Three of these run between a sun of 24 teeth and a fixed ring of 96, module 1, 20 degrees, each on a 30 mm radius. That makes 4,500 a year.

Each turns on an 18 mm hardened pin through a needle cage, 18 × 24 × 20 mm, which has no outer ring of its own. It sits in a carrier window 22.8 mm high and is pushed in sideways before the pin. A hard washer, 30 mm outside, 18.2 mm bore and 1.21 mm thick, goes on each side, and must stay centred on the way in. End float should be 0.1 to 0.25 mm.

Each mesh carries 1.8 kN at peak, the pin 3.7 kN, at 1,600 rpm in grease. Nothing floats to even out the load between planets. Backlash at the carrier must stay under 4 arcmin. Flank grinding is bought outside.

The bore has to be a raceway and the teeth have to take load on both flanks, so the whole gear is case-hardened 16MnCr5. It is turned from bar, hobbed and hardened. The bore is ground to 24.005 mm, which gives the needles 0.005 mm of play.

The tooth gaps are 0.02 mm wider than nominal. Together with the needle play that is 0.025 mm at 30 mm, or 2.9 arcmin. Flanks are ground outside and the gears sorted in threes, because even loading rests on accuracy alone: theirs, that of the carrier's pin holes, each of which may lie 0.009 mm out of place, and that of the seats that centre carrier and sun in the ring.

The gear is 22 mm wide. A recess in each face, 30.2 mm across and 0.9 mm deep, keeps the washer centred while the planet slides in. Over both washers it measures 22 − 1.8 + 2.42 = 22.62 mm, so 0.18 mm of float remains. The recess leaves 1.65 mm below the tooth roots, but only over its 0.9 mm depth.

The part in CadQuery (millimetres):

```python
"""Planet gear."""

import math
import cadquery as cq

EDGE = 0.3  # broken edges
MODULE, PRESSURE_ANGLE = 1, 20
PLANET_TEETH = 36
BACKLASH, NEEDLE_PLAY = 0.02, 0.005  # off the planets' teeth, and in their bearings: (0.02 + 0.005) / 30 = 2.9 arcmin at the output
ROOT_R = 0.25
PLANET_W = 22
PLANET_TIP_D = MODULE * (PLANET_TEETH + 2)
NEEDLE_CAGE = dict(bore=18, outer=24, width=20, needles=14)  # DIN 5405 K18x24x20, C 20 kN: 22,000 h at rated torque and speed
PLANET_BORE = NEEDLE_CAGE["outer"] + NEEDLE_PLAY  # the needles' outer raceway
RECESS_D, RECESS_L = 30.2, 0.9  # in each face: keeps a washer centred while the planet slides into its window


def polar(radius, angle):
    return radius * math.cos(math.radians(angle)), radius * math.sin(math.radians(angle))


def gap_flank(teeth, backlash=0, steps=2):
    """(radius, degrees from the gap's middle) along the involute flank of a tooth gap, from tip to root."""
    pitch_r = MODULE * teeth / 2
    base_r = pitch_r * math.cos(math.radians(PRESSURE_ANGLE))

    def involute(r):
        angle = math.acos(min(base_r / r, 1))
        return math.tan(angle) - angle

    tip_r, root_r = pitch_r + 1.15 * MODULE, pitch_r - 1.25 * MODULE
    radii = [tip_r + (root_r - tip_r) * k / steps for k in range(steps + 1)]
    half = (math.pi * MODULE / 2 + backlash) / 2 / pitch_r
    return [(r, math.degrees(half + involute(r) - involute(pitch_r))) for r in radii]


def tooth_gaps(teeth, width, start, backlash=0):
    """All gaps of a gear; the first lies at the angle start."""
    flank = gap_flank(teeth, backlash, steps=6)
    left, right = ([polar(r, side * a) for r, a in flank] for side in (1, -1))
    gap = (
        cq.Workplane("XY")
        .moveTo(*left[0])
        .threePointArc(left[2], left[4])
        .threePointArc(left[5], left[6])
        .lineTo(*right[6])
        .threePointArc(right[5], right[4])
        .threePointArc(right[2], right[0])
        .close()
        .extrude(width)
        .edges("|Z and <X")
        .fillet(ROOT_R)
    )
    return (
        cq.Workplane("XY")
        .polarArray(0, start, 360, teeth)
        .eachpoint(lambda loc: gap.val().moved(loc))
    )


planet = (
    cq.Workplane("XY")
    .circle(PLANET_TIP_D / 2)
    .extrude(PLANET_W)
    .edges("%CIRCLE")
    .chamfer(EDGE)
    .faces(">Z")
    .workplane(origin=(0, 0, PLANET_W))
    .cboreHole(PLANET_BORE, RECESS_D, RECESS_L)
    .faces("<Z")
    .workplane(origin=(0, 0, 0))
    .circle(RECESS_D / 2)
    .cutBlind(-RECESS_L)
    .edges(cq.selectors.RadiusNthSelector(0))
    .chamfer(EDGE)
)
gaps = tooth_gaps(PLANET_TEETH, PLANET_W, 0, backlash=BACKLASH)

result = planet.cut(gaps)
```
